A cleaning robot's scrubbing head hangs on two parallel links, one above the other. This bracket stands on the head's flat top and holds the links' front pivots. Datum: the head's top face, at the bracket's middle.
- Pivot axes run across the machine, at heights 11 and 39.
- The links' arms come from behind, outside the bracket, with their inner faces 92.8 apart. Each has a bush flange 1 mm thick on the inside, which needs 0.6 mm of side play.
- The pivots are shoulder screws with M5 threads, locked by nuts 8 across flats.
- The head offers M4 threads at 25 mm to each side of the middle.
- Worst load: the head catches on a sill while the wheels push with 290 N. The lower pivots then carry 1,110 N together, and the upper ones 820 N the other way.
- Damp air under the machine; 2,000 brackets a year.

Four pivots in line across a gap suit a U of sheet: both legs come from one blank, and two bends set them upright. I use 3 mm S420MC steel, zinc-plated against the damp.

The legs' outer faces stand 89.6 mm apart, which leaves 1.6 mm a side for the bush's flange and its play. Each leg is 22 mm wide. In the sill case the upper pivot pulls 410 N on a lever of 28 mm. At the lower pivot's hole that gives 11,480 / 239 = 48 MPa, well under the steel's yield.

The web is the weak spot. Each leg hands it 410 × 37.5 − 555 × 9.5 = 10,100 N mm, which twists the 22 × 3 mm strip between leg and screw: 10,100 / 60 = 168 MPa of shear, or 291 MPa equivalent. That rules out plain DC01, which may yield at as little as 140 MPa and would take a lasting twist at the sill. S420MC yields at 420 MPa or more, 1.4 times the web's stress, and takes the 3 mm bend radius.

The pivot holes are tapped M5, and a nut inside each leg locks the screw. The lower pivot lies 8 mm above the web, so the nut's corner just clears the 3 mm bend radius. The lower holes' edges are only 3 mm from the bend, which would pull them oval, so the pivot holes are drilled and tapped after bending. Two 4.5 mm holes in the web take the M4 screws, and the legs' upper corners are rounded to 6 mm.

The part in CadQuery (millimetres):

```python
"""Link bracket. The brief's datum lies at x = 0, y = -36, z = 93; z points up, and the links come from +y."""

import cadquery as cq

BRACKET_T = 3  # S420MC; in DC01 the web could yield at a sill
FRAME_Z = 90
FRAME_T = 3
FRAME_TOP = FRAME_Z + FRAME_T
LINK_Y = -36
LINK_Z = (104, 132)
LINK_SEAT = 44.8
LINK_SCREW_X = 25
CLEAR = {3: 3.4, 4: 4.5, 5: 5.5, 6: 6.6}


def block(half_width, z0, z1, r):
    """A block across the bracket's depth, its two lower long edges rounded."""
    return (
        cq.Workplane("XY", origin=(0, LINK_Y, z0))
        .box(2 * half_width, 22, z1 - z0, centered=(True, True, False))
        .edges("|Y and <Z")
        .fillet(r)
    )


y = LINK_Y
web = FRAME_TOP + BRACKET_T / 2
reach = LINK_Z[1] + 9
t = BRACKET_T

# A U of sheet with square bends, inner radius t
seat = block(LINK_SEAT, FRAME_TOP, reach, 2 * t).cut(block(LINK_SEAT - t, FRAME_TOP + t, reach, t))
seat = seat.edges("|X and >Z").fillet(6)

link_holes = (
    cq.Workplane("YZ")
    .pushPoints([(y, z) for z in LINK_Z])
    .circle(5 / 2)
    .extrude(LINK_SEAT + t, both=True)
)
screw_holes = (
    cq.Workplane("XY", origin=(0, y, web))
    .pushPoints([(-LINK_SCREW_X, 0), (LINK_SCREW_X, 0)])
    .circle(CLEAR[4] / 2)
    .extrude(t, both=True)
)

result = seat.cut(link_holes).cut(screw_holes)
```
